This is the little finger's first link on a hand exoskeleton that measures angles. It swings in a block and carries the next link at its far end. We need 100 a year.

Take the bend axis as origin, with the link level and pointing forward, and depths from the block's outer face. The block's slot runs from depth 1.8 to 6.0, with room for a hub of 4.7 mm radius. A drive pin, 5 mm with a flat 1.53 mm from its axis, must turn with the link without play. Its flat looks up when the link is level, because the pin also turns an angle sensor in the block, through a 4 mm part with the same flat.

The far pivot is 45 mm forward and 4.3 mm below. There the next link's eye lies on a face at depth 6.7. Its steel bush, 3.47 mm across, enters that face by 1 mm, and an M2 screw clamps it into a brass insert 3 mm across and 3 long.

At the upper stop the link stands upright, and its rear flank, 2 mm in front of the axis, meets the block's roof edge 19.5 mm up. A 20 N push then passes 10 mm from that edge and 4.1 mm to one side of the link. The slot's other end lies 123° below level and 4.4 mm from the axis, and must stop the link at 98° below level.

Bending at the roof's edge decides the section. The link is 3.6 mm thick, which leaves 0.3 mm on each side in the slot. It is 4.6 mm deep at the far pivot and grows to about 5.4 mm at the roof's edge.

There 20 N × 10 mm gives 12 MPa, and the 4.1 mm sideways offset adds 7 MPa. PA12, printed lying flat in powder, takes that well below its yield of about 48 MPa, and it bends if it is overloaded.

All the extra depth is on the lower flank. The upper flank stays straight because it is the upper stop's face. Near the hub the lower flank runs in at 25°, tangent to a 4.4 mm radius. That makes it the lower stop's face: it lies flat on the slot's end at 123° − 25° = 98° below level.

The hub's D-hole is broached 0.04 mm under the pin, for a dry press fit. At the far end a 6 mm barrel stands out to depth 6.7. Its stepped hole is drilled for the bush, the insert and the screw's tip.

CAD program (build123d, mm):

```python
"""Short straight bar."""

from build123d import *

CHEEK, GAP, LINK_T = 1.8, 0.3, 3.6
LINK_TOP = -CHEEK - GAP
PIN_D, PIN_FLAT = 4, 3.53  # size for size with the sensor's bore of 4 with a flat at 3.53: a push fit without backlash
SEAT_D, PIN_GRIP = 5, 0.04  # the pin's thicker seat is pressed dry into a broached hub; the flat drives
HUB_R = 4.4
LEAD_IN = 0.3
STRAIGHT_W = 4.6
BAR_EDGE = 0.5
BAR_OFFSET = -4.3
STRAIGHT_ROOT_W = 6
ROOT_TAPER = 25  # degrees: a straight bar passes in front of its axis, and its lower flank runs into the hub
BAR_L = {"Straight bar": 50, "Long straight bar": 56, "Short straight bar": 45, "Thumb straight bar": 37}
BARREL_D = 6
LUG_BOTTOM = -6.7
BUSH_BORE = 3.5
BUSH_PILOT = 1
BUSH_HOLE = 2.2
INSERT_D = 3
INSERT_L = 3
HIGH = (Align.CENTER, Align.CENTER, Align.MAX)


def level(z):
    return Plane.XY.offset(z)


def polar(radius, angle):
    return Vector(radius, 0).rotate(Axis.Z, angle)


def d_shape(diameter, play=0):
    """A section of a drive pin, whose one flat looks toward +y."""
    with BuildSketch() as sketch:
        Circle((diameter + play) / 2)
        with Locations((0, PIN_FLAT - PIN_D / 2 + play / 2)):
            Rectangle(2 * diameter, diameter, align=(Align.CENTER, Align.MIN), mode=Mode.SUBTRACT)
    return sketch.sketch


def funnel(diameter):
    """The lead-in of a hole: its mouth is at the origin, and the hole runs down."""
    with BuildPart() as lead:
        Cone(diameter / 2 - LEAD_IN, diameter / 2 + LEAD_IN, 2 * LEAD_IN, align=HIGH)
    return lead.part


def pin_seat(thickness, diameter=SEAT_D):
    """The hole in a hub for a drive pin, from z = 0 down; the pin enters from below."""
    with BuildPart() as seat:
        extrude(d_shape(diameter, -PIN_GRIP), -thickness)
        loft([level(-thickness) * d_shape(diameter, 2 * LEAD_IN - PIN_GRIP), level(LEAD_IN - thickness) * d_shape(diameter, -PIN_GRIP)])
    return seat.part


def pivot_seat():
    """Seat of bush and insert in a lug."""
    with BuildPart() as seat:
        with Locations(Location((0, 0, LUG_BOTTOM), (180, 0, 0))):
            Cylinder(BUSH_BORE / 2, BUSH_PILOT, align=HIGH)
            Cylinder(INSERT_D / 2, BUSH_PILOT + INSERT_L, align=HIGH)
            Cylinder(BUSH_HOLE / 2, LINK_TOP - LUG_BOTTOM, align=HIGH)
            add(funnel(BUSH_BORE))
    return seat.part


def bar_section(width):
    """Across a straight bar: x its width, down from the upper flank, and y its thickness."""
    with BuildSketch() as section:
        Rectangle(width, LINK_T, align=(Align.MAX, Align.CENTER))
        chamfer(section.vertices(), BAR_EDGE)
    return section.sketch


length = BAR_L["Short straight bar"]

heel = polar(HUB_R, -90 - ROOT_TAPER).X  # where the tapered flank touches the hub
with BuildPart() as hub:  # its broken edges lead it into the block's slot
    Cylinder(HUB_R, LINK_T, align=HIGH)
    chamfer(hub.edges().filter_by(GeomType.CIRCLE), BAR_EDGE)
with BuildPart() as bar:
    with Locations((length, BAR_OFFSET, LINK_TOP)):
        Cylinder(BARREL_D / 2, LINK_TOP - LUG_BOTTOM, align=HIGH)
    chamfer(bar.faces().sort_by(Axis.Z)[-1].edges(), BAR_EDGE)
    across = Plane((0, BAR_OFFSET + STRAIGHT_W / 2, LINK_TOP - LINK_T / 2), x_dir=(0, 1, 0), z_dir=(1, 0, 0))
    loft([across.offset(heel) * bar_section(STRAIGHT_ROOT_W), across.offset(length) * bar_section(STRAIGHT_W)], ruled=True)
    with BuildSketch(level(LINK_TOP)):
        with Locations(Rot(0, 0, -ROOT_TAPER) * Pos(0, -HUB_R)):
            Rectangle(2 * length, STRAIGHT_ROOT_W, align=(Align.CENTER, Align.MAX))
    extrude(amount=-LINK_T, mode=Mode.SUBTRACT)
    with Locations((0, 0, LINK_TOP)):
        add(hub.part)
        add(pin_seat(LINK_T), mode=Mode.SUBTRACT)
    with Locations((length, BAR_OFFSET)):
        add(pivot_seat(), mode=Mode.SUBTRACT)

result = bar.part
```
